An enclosure for switchgear needs five M6 studs inside: three for earth leads, and two that carry the guides of the door's latch rods. One part is to serve for all. Heights are from the sheet.
- Two stand on 1.2 mm steel sheet and three on 1.5 mm. The sheet may not be pierced, and is powder coated afterwards.
- Earth: a ring lug with a 6.4 mm hole, 1 mm thick, under a conical washer of 14 x 1.5 mm and a nut 5.2 mm high. The lug must touch bare metal.
- Guides: each screws on, with its foot 7 to 10 mm up. Half a turn must move it by 0.5 mm. The rod's near side is 24.2 mm up.
- The door's seal pulls on a guide with about 80 N (0.14 N/mm x 525 mm, times 1.1 for the rod's overhang).
- 100,000 a year.

Five places share one stud, so the most demanding use sets each size. It is cold headed from 304 stainless steel, which needs no plating on its contact face, and its thread is rolled.

It is welded by its end, so the sheet stays closed. The foot is 8 mm across and not 6, which spreads a pull round 25 mm of thin sheet instead of 19 mm. Its end is a 7° cone with a 3 mm tip, where the arc strikes.

A 14 mm collar, as wide as the conical washer, seats the lug 6 mm up, clear of the sheet's paint. The stud is already on the sheet when the powder goes on, so a silicone cap must cover its thread and collar until the paint is cured; without it the lug would sit on paint and the earth could fail.

The thread is M6 with 1 mm pitch, which gives the guides their 0.5 mm per half turn. They also set the length of 17.5 mm: a guide set 10 mm up still has 7.5 mm of stud in it, and the tip stays well below the rod. Lug, washer and nut need only 13.7 mm.

The model, in CadQuery:

```python
"""Earth stud."""

from math import radians, tan
import cadquery as cq

STUD_SEAT = 6
EARTH_STUD = (6, 17.5, (8, 3), (14, STUD_SEAT))  # stud M6, for lugs with a 6.4 hole
TIP_D, TIP_ANGLE = 3, 7  # the cone on a stud's foot strikes the short-cycle arc, after ISO 13918 PS


def stud_profile(thread, length, foot, collar):
    r, (f, neck), (c, seat) = thread / 2, foot, collar
    cone = [(0, 0), (TIP_D / 2, 0), (f / 2, (f - TIP_D) / 2 * tan(radians(TIP_ANGLE)))]
    return [*cone, (f / 2, neck), (c / 2, neck), (c / 2, seat), (r, seat), (r, length - 0.8), (r - 0.8, length), (0, length)]


profile = stud_profile(*EARTH_STUD)

result = cq.Workplane("XZ").polyline(profile).close().revolve(360, (0, 0), (0, 1))
```
